In a robot's arm, this part hangs from the upper arm's turning drive and carries the elbow drive. Datum: shoulder centre, z up along the arm, x outward.

- Turning drive: output face at z −150.5, pilot 20 dia and 2.5 high, six M4 threads on a 30 circle, the first at 30°.
- Elbow drive: axis along x at z −240, body 74 dia, mounting face at x 31. Its 59.96 cap points outward; four M3 on 67, the first at 45°; one 3 mm dowel on 67, straight below the axis.
- Shells: M3 threads at x −9 and 24, z −157, in faces at y ±22; an elbow cap on M2.5 at (y −33, z −240) and (−11, −271); two 2.9 tapping screws from outside at y ±9, z −197.
- Two flat cables, up to 2.5 thick, cross from inside to outside near z −178.
- Peaks: 57 N m at either drive; 94 N sideways at the hand, z −606.
- 120 a year, for both arms.

Two drives at right angles call for an L: a block under the turning drive and a plate beside the elbow drive, milled in one piece from 7075-T6 so that no joint lies in the corner.

The plate's narrow leg is the weak place. It is 28 wide, less an 8 mm slot for the cables. The sideways pull gives 94 N × 0.427 m = 40 N m there, and at 8 thick that is 40,000 / (20 × 8² / 6) = 188 MPa. At 5 thick it would be 480, about the alloy's yield. With the elbow bent, the turning drive's 57 N m twists the leg, and that is the harder load. If the two 10 × 8 strips beside the slot share it by twisting alone, each has 28,500 / (0.22 × 10 × 8²) = 202 MPa of shear, which counts as 350 in tension. So 8 thick holds, but with only about 1.4 in hand. Round the elbow the leg opens into a 74 ring with a 60 bore for the cap.

The block is 13 thick. The M4 heads sink 5 into its underside and keep 8 under them, and its side faces at y ±22 have room for the M3 threads.

The elbow cap needs two threads, but I drill four, mirrored. The bracket is then symmetric front to back and fits the other arm when turned half round.

CAD program (FreeCAD, mm):

```python
"""Elbow bracket."""

import math
import FreeCAD as App
import Part
from FreeCAD import Vector

UPPER_ARM = 240
PITCH = {1.6: 0.35, 2: 0.4, 2.5: 0.45, 3: 0.5, 4: 0.7, 5: 0.8, 6: 1, 8: 1.25}
CLEAR = {1.6: 1.9, 2: 2.4, 2.5: 2.9, 3: 3.4, 4: 4.5, 5: 5.5, 6: 6.6, 8: 9}
HEAD_D = {1.6: 3, 2: 3.8, 2.5: 4.5, 3: 5.5, 4: 7, 5: 8.5, 6: 10, 8: 13}
PIN_FIT = 0.02  # a dowel is so tight in one piece and so free in the other
LEAD_IN = 0.4
AXES = {"x": Vector(1, 0, 0), "y": Vector(0, 1, 0), "z": Vector(0, 0, 1)}
sin, cos = (lambda a: math.sin(math.radians(a))), (lambda a: math.cos(math.radians(a)))


def spot(axis, centre, at):
    """A point on the plane square to an axis: (y, z) for x, (x, z) for y, (x, y) for z."""
    u, v = centre
    return {"x": Vector(at, u, v), "y": Vector(u, at, v), "z": Vector(u, v, at)}[axis]


def circle_of(pcd, count, start=0, centre=(0, 0)):
    return [(centre[0] + pcd / 2 * cos(start + 360 * k / count), centre[1] + pcd / 2 * sin(start + 360 * k / count)) for k in range(count)]


def flipped(points):
    return [(-p[0], *p[1:]) for p in points]


def both(half):
    """A whole outline from its half at u >= 0."""
    return half + flipped([p for p in half if p[0]])[::-1]


def slab(axis, points, start, end):
    """An outline extruded along an axis."""
    corners = [spot(axis, p, start) for p in points]
    return Part.Face(Part.makePolygon(corners + corners[:1])).extrude(AXES[axis] * (end - start))


def disc(axis, centres, d, start, end):
    """Round bosses or holes along an axis."""
    return [Part.makeCylinder(d / 2, abs(end - start), spot(axis, c, start), AXES[axis] * (end - start)) for c in centres]


def tapped(axis, centres, d, face, depth):
    """Blind threads; the tap drill runs three pitches deeper."""
    return (disc(axis, centres, d, face, face + depth)
            + disc(axis, centres, round(d - PITCH[d], 1), face, face + depth + math.copysign(3 * PITCH[d], depth)))


def counterbored(axis, centres, d, face, seat, end):
    return (disc(axis, centres, CLEAR[d], face, end)
            + disc(axis, centres, math.ceil(2 * HEAD_D[d] + 1) / 2, face, seat))


def lead_in(axis, centre, d, face, way):
    """A chamfer at the mouth of a bore that runs that way along the axis."""
    return [Part.makeCone(d / 2 + LEAD_IN, d / 2, LEAD_IN, spot(axis, centre, face), AXES[axis] * way)]


def paired(points):
    return points + flipped([p for p in points if p[0]])


PROUD = 1  # the output face stands so far before the nose
CROSS_WIDE = 8  # crossed roller bearings: 8 wide, 16 larger outside than their bore
WEB = 3
CAP_FLANGE = 2.5
CASE_DOWEL = 3
CUP_LONG = 14
CUP_PLAY = 1


class ARM:
    od, pcd, screw, count = 74, 67, 3, 4
    lip, floor, pilot = 4, 2, 20
    out_pcd, out_screw, out_count = 30, 4, 6
    stack, winding, lead = 10, 4.5, 8
    nose = pcd - HEAD_D[screw] - 1.5
    seat = -lip - CROSS_WIDE  # back of the output bearing
    ring_end = seat - floor - CUP_LONG  # back of the fixed gear
    top = ring_end - CUP_PLAY  # the motor housing's face round the shaft
    web_end = top - WEB
    stack_top = web_end - lead
    stack_end = stack_top - stack
    housing_end = stack_end - winding - 1.5
    mount = housing_end - CAP_FLANGE  # the face that a link takes at the back


def rear_seat(axis, centre, k, face, end, dowel):
    """The bore and screw holes by which a link takes a drive's cap or nose; dowel: the angle at which an arm drive's dowel stands."""
    return (disc(axis, [centre], k.nose, face, end)
            + disc(axis, circle_of(k.pcd, k.count, 180 / k.count, centre), CLEAR[k.screw], face, end)
            + disc(axis, circle_of(k.pcd, 1, dowel, centre), CASE_DOWEL + PIN_FIT, face, end))


def output_seat(axis, centre, k, face, end, seat):
    """The pilot bore and screw holes by which a link sits on an output flange."""
    holes = circle_of(k.out_pcd, k.out_count, 180 / k.out_count, centre)
    return (disc(axis, [centre], k.pilot, face, end)
            + lead_in(axis, centre, k.pilot, face, end - face)
            + counterbored(axis, holes, k.out_screw, end, seat, face))


ARM_LONG = PROUD - ARM.mount  # from the face that holds an arm drive to its output
ARM_YAW_MOUNT = -91
ELBOW_MOUNT = 31
ARM_PLATE = 8
ARM_YAW_FACE, ELBOW_TOP = ARM_YAW_MOUNT - ARM_LONG, 13
ELBOW_CAP_SCREWS = [(-33, 0), (-11, -31)]
ELBOW_HOUSING_SCREWS = paired([(9, 43)])
SLEEVE_SCREWS = [(x, ARM_YAW_FACE - 6.5) for x in (-9, 24)]

out, under = ELBOW_MOUNT + ARM_PLATE, ARM_YAW_FACE - ELBOW_TOP

# upright plate round the elbow drive
bracket = slab("x", both([(0, -UPPER_ARM), (14, -UPPER_ARM), (14, under), (22, under), (22, ARM_YAW_FACE), (0, ARM_YAW_FACE)]), ELBOW_MOUNT, out)
bracket = bracket.fuse(disc("x", [(0, -UPPER_ARM)], ARM.od, ELBOW_MOUNT, out)[0]).removeSplitter()
neck = (ELBOW_MOUNT + out) / 2
for r, z in ((7, -UPPER_ARM + math.sqrt((ARM.od / 2) ** 2 - 14 ** 2)), (6.5, under)):
    corners = [e for e in bracket.Edges
               if abs(e.CenterOfMass.x - neck) < 0.01
               and abs(abs(e.CenterOfMass.y) - 14) < 0.01
               and abs(e.CenterOfMass.z - z) < 0.01]
    bracket = bracket.makeFillet(r, corners)
for s in (1, -1):
    bracket = bracket.cut(slab("z", [(ELBOW_MOUNT, s * 22), (out, s * 22), (out, s * 14)], under - 7, ARM_YAW_FACE))

# top plate under the arm's yaw drive
shelf = Part.makeBox(ELBOW_MOUNT + 24, 44, ELBOW_TOP, Vector(-24, -22, under))
shelf = shelf.makeFillet(10, [e for e in shelf.Edges if abs(e.CenterOfMass.x + 24) < 0.01 and abs(abs(e.CenterOfMass.y) - 22) < 0.01
                              and abs(e.CenterOfMass.z - under - ELBOW_TOP / 2) < 0.01])
bracket = bracket.fuse(shelf).removeSplitter()

# slot through the neck
low, high = under - 22, under - 10
a, b = spot("x", (-4, low), ELBOW_MOUNT), spot("x", (4, low), ELBOW_MOUNT)
c, d = spot("x", (4, high), ELBOW_MOUNT), spot("x", (-4, high), ELBOW_MOUNT)
slot = Part.Wire([
    Part.Arc(a, spot("x", (0, low - 4), ELBOW_MOUNT), b).toShape(),
    Part.LineSegment(b, c).toShape(),
    Part.Arc(c, spot("x", (0, high + 4), ELBOW_MOUNT), d).toShape(),
    Part.LineSegment(d, a).toShape(),
])

holes = rear_seat("x", (0, -UPPER_ARM), ARM, ELBOW_MOUNT, out, 270)
holes += output_seat("z", (0, 0), ARM, ARM_YAW_FACE, under, under + 5)
holes.append(Part.Face(slot).extrude(Vector(ARM_PLATE, 0, 0)))
holes += tapped("x", [(y, z - UPPER_ARM) for y, z in paired(ELBOW_CAP_SCREWS)], 2.5, out, -5)
holes += disc("x", [(y, z - UPPER_ARM) for y, z in ELBOW_HOUSING_SCREWS], CLEAR[3], ELBOW_MOUNT, out)
for s in (1, -1):
    holes += tapped("y", SLEEVE_SCREWS, 3, s * 22, -s * 7)
for hole in holes:
    bracket = bracket.cut(hole)

result = bracket.removeSplitter()
Part.show(result)
```
